Four of these anchor the eyebolts by which a 344 kg mobile robot is slung; 2000 are needed a year. Taking the underside of the frame's 7.94 mm steel top plate as datum, an aluminium deck lies on that plate and ends 15.88 mm up, with a 38 mm hole round the boss; the deck must carry none of the load. A DIN 580 M16 eyebolt, with a 35 mm collar and a 27 mm shank, pulls with up to 3.5 kN at 45°. When it is out, a 2 mm thick cap must lie flush with the deck. The top plate is bored to suit, and an upright 6.35 mm steel wall of the same welded frame is cut to suit below it.

The pull should go straight into the steel frame, so the boss enters from below and bears on the top plate with a flange. The flange is 44 mm across and 14 mm deep. Round a 36.4 mm hole it has about 480 mm² of bearing face, so the 2.5 kN vertical part presses with only 5 MPa, and the weld is not the only thing that holds.

A 36 mm neck passes through the top plate into the deck's hole and stops 13.88 mm above the datum, 2 mm below the deck's surface. The eyebolt's collar therefore seats on steel, and the cap lies flush. The whole length of 27.88 mm is threaded M16 and takes the full shank.

It is a round part, turned from S355 because it must weld to the frame. The thread is drilled and tapped after welding, so that heat cannot distort it.

The model, in CadQuery:

```python
"""Lifting boss. Its flange bears on the top frame's underside at z = 0; the thread takes the eyebolt's whole shank."""

import cadquery as cq

T8 = 7.94
DECK_Z = 320
FRAME_TOP = DECK_Z - T8
CEILING = FRAME_TOP - T8  # underside of the top frame
SLING_THREAD = 16
SLING_SEAT, SLING_FLANGE = 36, (44, 14)  # the eyebolt's collar seats on the boss, whose flange bears under the top frame
SLING_CAP_T = 2


def turn(*steps):
    """Revolves a half section of (diameter, z) about z."""
    section = [(d / 2, z) for d, z in steps]
    return cq.Workplane("XZ").polyline(section).close().revolve(360, (0, 0), (0, 1))


(flange, deep), top = SLING_FLANGE, DECK_Z - SLING_CAP_T - CEILING
boss = turn((SLING_THREAD, -deep), (flange - 2, -deep), (flange, 1 - deep), (flange, 0), (SLING_SEAT, 0), (SLING_SEAT, top - 0.5), (SLING_SEAT - 1, top),
            (SLING_THREAD + 2, top), (SLING_THREAD, top - 1))

result = boss
```
